In a crawler's gearbox a worm wheel must turn freely on its axle until a sliding clutch ring couples the two. This part joins the wheel to the clutch. Positions are along the axle from the wheel's middle, positive toward the clutch.

1. The wheel is 8 mm wide, with a 20 H7 bore that is chamfered 0.5 mm at both ends.
2. The axle is 11.95 mm in diameter. A fixed face at -5.1 and the axle's own collar at +5.6 limit the part around it; the axle can shift 0.1 mm toward the clutch.
3. The clutch ring has six teeth between radii of 16 and 21 mm, 26 degrees wide and 2.6 mm high, with 6 degree flanks. Engaged, their tips are at 6.3 and their roots at 8.9; the ring withdraws 2.5 mm.
4. A worm 20.3 mm in diameter crosses 32 mm from the axle's centre, at position 0.
5. Peak torque is 14 N m, both ways.
6. It runs in grease. 150 a year.

Turning loose on a steel axle calls for a bearing metal, so the hub is phosphor bronze and is its own bush. Sleeve, knurl and bore are turned in one chucking, which keeps them concentric; the teeth are then milled.

The sleeve is 20.045 mm in diameter, a press fit in the wheel, and its knurl carries the torque: 14 N m is 3.2 MPa of shear over the 7 mm between the bore's chamfers. Pressing closes the bore, so it is made 12.03 mm.

A flange 42 mm across and 1.5 mm thick lies against the wheel and clears the worm. It carries six teeth that match the ring's, 2.6 mm high, with 0.3 mm chamfers at the tips. Tips at 8.1 overlap the ring's by 1.8 mm and clear them by 0.7 mm when it withdraws. The torque puts 757 N on the flanks, about 21 MPa when all six share it.

The hub is 10.5 mm long between the two faces, which leaves 0.2 mm of end play, and 0.3 mm when the axle has shifted toward the clutch.

The part in build123d (millimetres):

```python
"""Wheel hub. Its knurled sleeve is pressed into the worm wheel, and turns loose on the axle."""

import math
from build123d import *

LEAD_IN = 0.5
HUB_PRESS = 0.045
BUSH_CLOSES = 0.03  # a bush is bored larger by what it loses when pressed in
WHEEL_W = 8
WHEEL_BORE = 20
WHEEL_HUB_FROM, WHEEL_HUB_TO = -5, 5.5
AXLE_D = 12
DOGS, DOG_ANGLE, DOG_RAMP, DOG_IN, DOG_OUT, DOG_H, DOG_GAP, DOG_LEAD = 6, 26, 6, 16, 21, 2.6, 0.8, 0.3  # the ramps lock themselves under torque, yet ease the parting when the crawler is hauled back by its cable


def half_section(*corners):
    """The outline of a turned piece from (radius, z) corners; a third number chamfers that corner."""
    points = []
    for before, corner, after in zip(corners[-1:] + corners[:-1], corners, corners[1:] + corners[:1]):
        here = Vector(*corner[:2])
        points += [here + (Vector(*other[:2]) - here).normalized() * corner[2] for other in (before, after)] if len(corner) > 2 else [here]
    with BuildSketch(Plane.XZ) as section:
        with BuildLine():
            Polyline(*points, close=True)
        make_face()
    return section.sketch


def polar(r, angle):
    return r * math.cos(math.radians(angle)), r * math.sin(math.radians(angle))


def dog_wedge():
    """The root of one dog; its flanks are radial at the height where the two sets of dogs meet."""
    apex = -(DOG_H + DOG_GAP) / 2 * math.tan(math.radians(DOG_RAMP)) / math.sin(math.radians(DOG_ANGLE / 2))
    with BuildSketch() as wedge:
        with Locations((apex, 0)):
            Polygon((0, 0), polar(1.5 * DOG_OUT, -DOG_ANGLE / 2), polar(1.5 * DOG_OUT, DOG_ANGLE / 2), align=None)
    return wedge.sketch


def dog_teeth():
    """They stand on z = 0."""
    with BuildPart() as dog:
        extrude(dog_wedge(), DOG_H, taper=DOG_RAMP)
        add(ring(2 * DOG_IN, 2 * DOG_OUT, DOG_H), mode=Mode.INTERSECT)
        chamfer(dog.edges().filter_by(GeomType.LINE).group_by(Axis.Z)[-1], DOG_LEAD)
    with BuildPart() as dogs:
        with PolarLocations(0, DOGS):
            add(dog.part)
    return dogs.part


def wheel_hub_blank():
    bore, sleeve = (AXLE_D + BUSH_CLOSES) / 2, (WHEEL_BORE + HUB_PRESS) / 2
    return half_section((bore, WHEEL_HUB_FROM, LEAD_IN), (sleeve, WHEEL_HUB_FROM, LEAD_IN), (sleeve, WHEEL_W / 2), (DOG_OUT, WHEEL_W / 2), (DOG_OUT, WHEEL_HUB_TO), (bore, WHEEL_HUB_TO, LEAD_IN))


def ring(bore, d, width):
    with BuildPart() as part:
        revolve(half_section((bore / 2, 0), (d / 2, 0), (d / 2, width), (bore / 2, width)), Axis.Z)
    return part.part


with BuildPart() as hub:
    revolve(wheel_hub_blank(), Axis.Z)
    with Locations((0, 0, WHEEL_HUB_TO)):
        add(dog_teeth())

result = hub.part
```
